- First reduction in a servo: driven by the motor's pinion, it drives a slower wheel on the motor's own axis.
- Datum: the gear's underside, z = 0, resting on a fixed pad 3.2 across. Turns on a fixed steel pin of 1.5.
- Driver: brass, 10 teeth, module 0.3, 20 degrees, shift +0.45, tip diameter 3.81, at 9.75 centres, z -0.1 to 1.5. Ratio 5.5:1, backlash 0.09, of which the driver gives 0.02.
- Driven wheel: 46 teeth, module 0.35, shift -0.39, tip diameter 16.42, same centres, z 1.4 to 2.8. Ratio 4.6:1, backlash 0.07, of which that wheel gives 0.04.
- Another gear rides on this one's top at z 3.2.
- Room round the axis: 17.2 across. A fixed post overhangs the rim from z 1.8.
- About 3,000 rpm; 14 mN m at stall.
- Greased, in damp air. 200,000 a year.

Two sets of teeth that must run true to one bore call for a single moulding, with wheel, pinion and bore in the same mould half. PA6 runs quietly on steel and brass with little grease.

The wheel has 55 teeth and is only 1 mm wide, because the driver's load is under 2 N. Its shift of -0.45 cancels the driver's, so the centres stay at 9.75. Shortened tips make it 16.77 across, inside the 17.2 room, and leave space in the brass roots when the nylon swells.

The upper pinion has 10 teeth of module 0.35, 4.38 across, and runs up to z 3.2 to carry the next gear. Its load is 13.75 / 1.74 = 8 N. Between its roots and the 1.53 bore there is 0.64 mm of nylon.

Three pin gates feed the underside evenly, which keeps the wheel round. They break off in wells 0.3 deep, outside the pad, so no stub touches anything.

The part in CadQuery (millimetres):

```python
"""First gear."""

import math
import cadquery as cq


class Mesh:
    def __init__(self, module, pinion, wheel, centres, shift, pinion_addendum, wheel_addendum, pinion_thinning, backlash):
        self.module, self.pinion, self.wheel, self.centres, self.shift = module, pinion, wheel, centres, shift
        self.pinion_addendum, self.wheel_addendum = pinion_addendum, wheel_addendum
        self.pinion_thinning, self.backlash = pinion_thinning, backlash


PIN_CENTRES = 9.75
MESH_1 = Mesh(0.3, 10, 55, PIN_CENTRES, 0.45, 0.9, 0.9, 0.02, 0.09)
MESH_2 = Mesh(0.35, 10, 46, PIN_CENTRES, 0.25, 1, 0.85, 0.03, 0.07)
PRESSURE_ANGLE, TIP_ROOM = 20, 0.13
GEAR_BORE = 1.53
GATE_D, GATE_STUB, GATE_WELL_D, GATE_WELL_DEPTH = 0.6, 0.2, 1.5, 0.3  # each gear is fed by three pin gates, which break off in wells
GATE_R = {"first": 3}
GEAR_1_Z, GEAR_1_W, GEAR_1_TOP = 22.3, 1, 25.5


def lean(height, angle):
    """What a drafted wall moves in over this height."""
    return height * math.tan(math.radians(angle))


def involute(angle):
    return math.tan(angle) - angle


def toothed(module, teeth, shift, thinning, tip, root, turn=0.0):
    """An involute gear's outline between the radii tip and root, with round roots; the first tooth stands `turn` pitches from +x."""
    angle = math.radians(PRESSURE_ANGLE)
    pitch_r = module * teeth / 2
    base = pitch_r * math.cos(angle)
    half = lambda r: (math.pi / 2 + 2 * shift * math.tan(angle)) / teeth - thinning / (2 * pitch_r) + involute(angle) - involute(math.acos(min(base / r, 1)))
    at = lambda r, a: (r * math.cos(a), r * math.sin(a))
    foot, step = root + 0.3 * module, 2 * math.pi / teeth
    start = max(base, foot)
    flank = 0.55 * start + 0.45 * tip
    outline = cq.Workplane("XY").moveTo(*at(foot, turn * step - half(foot)))
    for k in range(teeth):
        mid = (k + turn) * step
        if foot < base:
            outline = outline.lineTo(*at(base, mid - half(base)))
        outline = (
            outline.threePointArc(at(flank, mid - half(flank)), at(tip, mid - half(tip)))
            .threePointArc(at(tip, mid), at(tip, mid + half(tip)))
            .threePointArc(at(flank, mid + half(flank)), at(start, mid + half(start)))
        )
        if foot < base:
            outline = outline.lineTo(*at(foot, mid + half(foot)))
        outline = outline.threePointArc(at(root, mid + step / 2), at(foot, mid + step - half(foot)))
    return outline.close()


def wheel_shift(mesh):
    angle, teeth = math.radians(PRESSURE_ANGLE), mesh.pinion + mesh.wheel
    working = math.acos(mesh.module * teeth / 2 * math.cos(angle) / mesh.centres)
    return (involute(working) - involute(angle)) * teeth / (2 * math.tan(angle)) - mesh.shift


def pinion_tip(mesh):
    return mesh.module * (mesh.pinion / 2 + mesh.shift + mesh.pinion_addendum)


def wheel_tip(mesh):
    return mesh.module * (mesh.wheel / 2 + wheel_shift(mesh) + mesh.wheel_addendum)


def pinion(mesh, turn=0.5, room=TIP_ROOM):
    return toothed(mesh.module, mesh.pinion, mesh.shift, mesh.pinion_thinning, pinion_tip(mesh), mesh.centres - wheel_tip(mesh) - room, turn)


def wheel(mesh, turn=0.0):
    return toothed(mesh.module, mesh.wheel, wheel_shift(mesh), mesh.backlash - mesh.pinion_thinning, wheel_tip(mesh), mesh.centres - pinion_tip(mesh) - TIP_ROOM, turn)


def gate_wells(gear):
    """Three wells in the bottom face; what is left of each gate stays below the face."""
    well = (
        cq.Workplane("XZ")
        .polyline([
            (0, 0),
            (GATE_WELL_D / 2, 0),
            (GATE_WELL_D / 2 - lean(GATE_WELL_DEPTH, 20), GATE_WELL_DEPTH),
            (GATE_D / 2, GATE_WELL_DEPTH),
            (GATE_D / 2, GATE_WELL_DEPTH - GATE_STUB),
            (0, GATE_WELL_DEPTH - GATE_STUB),
        ])
        .close()
        .revolve(360, (0, 0), (0, 1))
        .val()
    )
    return cq.Workplane("XY").polarArray(GATE_R[gear], 0, 360, 3).eachpoint(lambda place: well.moved(place))


height = GEAR_1_TOP - GEAR_1_Z
gear = (
    wheel(MESH_1, turn=0.5)
    .extrude(GEAR_1_W)
    .union(pinion(MESH_2).extrude(height - GEAR_1_W).translate((0, 0, GEAR_1_W)))
    .faces("<Z")
    .workplane(origin=(0, 0, 0))
    .cskHole(GEAR_BORE, GEAR_BORE + 2 * 0.3, 90)
    .cut(gate_wells("first"))
)

result = gear
```
